Inside a box tube of 72 x 112 mm clear, a piston rod draws a rope sheave to and fro over 700 mm, and this part links them; the datum is the rod's axis and the rear face, where a jam nut bears. The rod offers 28 mm of M20 x 1.5 thread; the sheave, 100 mm across and 22 mm wide with 4 mm for a spacer each side, turns on a 15 mm axle and must end within 150 mm; an 8 mm guide pad goes on each side, covers the axle's ends and takes two M5 screws 14 mm above and below the axis, 30 mm behind the axle. A 10 mm thick safety pawl swings on a 10 mm pin 18 mm ahead, 17 mm up and 18 mm to the right, seen from the rear, reaches 22 mm ahead of the pin and out past the rear, and rests on its foot 10 mm below it. The rope pulls 2,040 N; the pawl may take 15 kN once. 60 a year.

A one-piece fork keeps rod, axle and pawl pin in line. It starts as C45 flat bar, sawn 111 mm long and milled all over, to 108 mm between its ends; C45 suits the pawl's shock better than mild steel.

The width follows from the tube: 54 mm and two 8 mm pads make 70 in 72. The sheave and its spacers take a 30 mm slot, which leaves 12 mm cheeks. The rear wall is 30 mm thick, so all 28 mm of the rod's thread is used and its end stays out of the slot. With the axle at 84 mm, the sheave's rim clears the flat of that wall by 4 mm and the slot's 11 mm corner radii by about 1 mm, and it ends 134 mm from the datum.

The axle's holes run right through, since the pads keep it in. The pawl has a slot of its own, 10.5 mm wide and open at the top and rear, with a floor 7 mm above the axis for its foot. Its pin is a press fit. At 56 mm high, the body leaves 6 mm of steel over the pin.

The model, in CadQuery:

```python
"""Carriage. A fork on the piston rod; the origin is on its rear face."""

import cadquery as cq

TIGHT = 0.025
AXLE_D = 15
CARRIAGE_L, CARRIAGE_W, CARRIAGE_H, CARRIAGE_WALL, CARRIAGE_SLOT, CARRIAGE_R, CARRIAGE_AXLE = 108, 54, 56, 30, 30, 11, 84
SLIDER_SCREWS = (54, 14)
CATCH_T, CATCH_Y, CATCH_PLAY = 10, -18, 0.25
PAWL_AT = (18, 17)
PAWL_PIN = (10, 50)
PAWL_FOOT = (8, 12, 10)
PAWL_SLOT_L, PAWL_SLOT_R, PAWL_FLOOR = 46, 4.5, PAWL_AT[1] - PAWL_FOOT[2]
SLIDER_HOLES = [(SLIDER_SCREWS[0], side * SLIDER_SCREWS[1]) for side in (-1, 1)]

fork_slot = (
    cq.Workplane("XY")
    .box(CARRIAGE_L, CARRIAGE_SLOT, CARRIAGE_H, centered=(False, True, True))
    .edges("|Z")
    .fillet(CARRIAGE_R)
    .translate((CARRIAGE_WALL, 0, 0))
)

# the pawl's slot
pawl_slot = (
    cq.Workplane("XY")
    .box(2 * PAWL_SLOT_L, CATCH_T + 2 * CATCH_PLAY, CARRIAGE_H, centered=(True, True, False))
    .edges("|Z")
    .fillet(PAWL_SLOT_R)
    .translate((0, CATCH_Y, PAWL_FLOOR))
)

side = cq.Workplane("XZ", origin=(0, -CARRIAGE_W / 2, 0))

fork = (
    cq.Workplane("XY")
    .box(CARRIAGE_L, CARRIAGE_W, CARRIAGE_H, centered=(False, True, True))
    .cut(fork_slot)
    .copyWorkplane(cq.Workplane("YZ", origin=(CARRIAGE_L, 0, 0)))
    .hole(20)  # M20 x 1.5
    .copyWorkplane(side)
    .pushPoints([(CARRIAGE_AXLE, 0)])
    .hole(AXLE_D)
    .copyWorkplane(side)
    .pushPoints(SLIDER_HOLES)
    .hole(5)  # M5
    .cut(pawl_slot)
    .copyWorkplane(side)
    .pushPoints([PAWL_AT])
    .hole(PAWL_PIN[0] - TIGHT)
)

result = fork
```
